- Seals a wall cabinet's door against dust and splashed water, to IP54.
- It lies on the door's flat back and meets a steel lip, 1.5 mm thick, that runs round the cabinet's opening. The lip's middle line is a rectangle of 552.5 × 952.5 mm, centred on the door, with nearly square corners.
- With the door shut, the lip's edge stands 4 mm from the door's back.
- Two locks and three hinges hold the door. They should close it by hand, and its position may vary by a few millimetres.
- Room, measured sideways from the door's middle: the lock nuts reach out to 269.6 mm as they turn, and the hinges' door halves begin at 286.5 mm on the other side.
- Air: up to 40 °C outside and 55 °C inside.
- The door is opened for service over many years, so the seal must spring back.
- 600 a year.

- **One ring:** the gasket is cut whole from sheet foam, so it has no joint at which water could enter. A steel-rule die does this in one stroke and is cheap enough for 600 a year.
- **Closed-cell foam:** water can't soak through it, and it is soft enough for the locks to compress along some 3 m of lip.
- **Thickness 6 mm:** the lip stops 4 mm from the door and sinks in by 2 mm, a third of the thickness. That takes up unevenness in the folded sheet without crushing the foam flat.
- **Width 10 mm:** centred on the lip, it leaves 4.25 mm on each side for a door that hangs slightly off. The inner edge, 271.25 mm from the middle, still clears the lock nuts by 1.6 mm, and the outer edge clears the hinges' door halves by 5 mm.
- **Corners:** the radius is 8 mm outside and 3 mm inside. This keeps foam under the lip's square corners.

The part in build123d (millimetres):

```python
"""Door gasket."""

from build123d import *

WIDTH = 600
HEIGHT = 1000
SHEET = 1.5  # body and door; also their inside bend radius
GUTTER = 23
GASKET_W, GASKET_T = 10, 6  # foam bead that the lip presses by 2
CUT = Mode.SUBTRACT


def holes(d, places, plane=Plane.XY, reach=200):
    """Through holes in the open part, square to a plane."""
    with Locations(*[plane.location * Pos(x, y) for x, y in places]):
        Cylinder(d / 2, 2 * reach, mode=CUT)


LIP_W, LIP_H = WIDTH - 2 * GUTTER - SHEET, HEIGHT - 2 * GUTTER - SHEET
DOOR_GASKET = (LIP_W + GASKET_W, LIP_H + GASKET_W, 8), (LIP_W - GASKET_W, LIP_H - GASKET_W, 3), GASKET_T, []
GASKET_HOLE = 12.5


def flat_gasket(outside, inside, t, studs):
    with BuildPart() as gasket:
        with BuildSketch():
            RectangleRounded(*outside)
            RectangleRounded(*inside, mode=CUT)
        extrude(amount=t)
        if studs:
            holes(GASKET_HOLE, studs)
    return gasket.part


result = flat_gasket(*DOOR_GASKET)
```
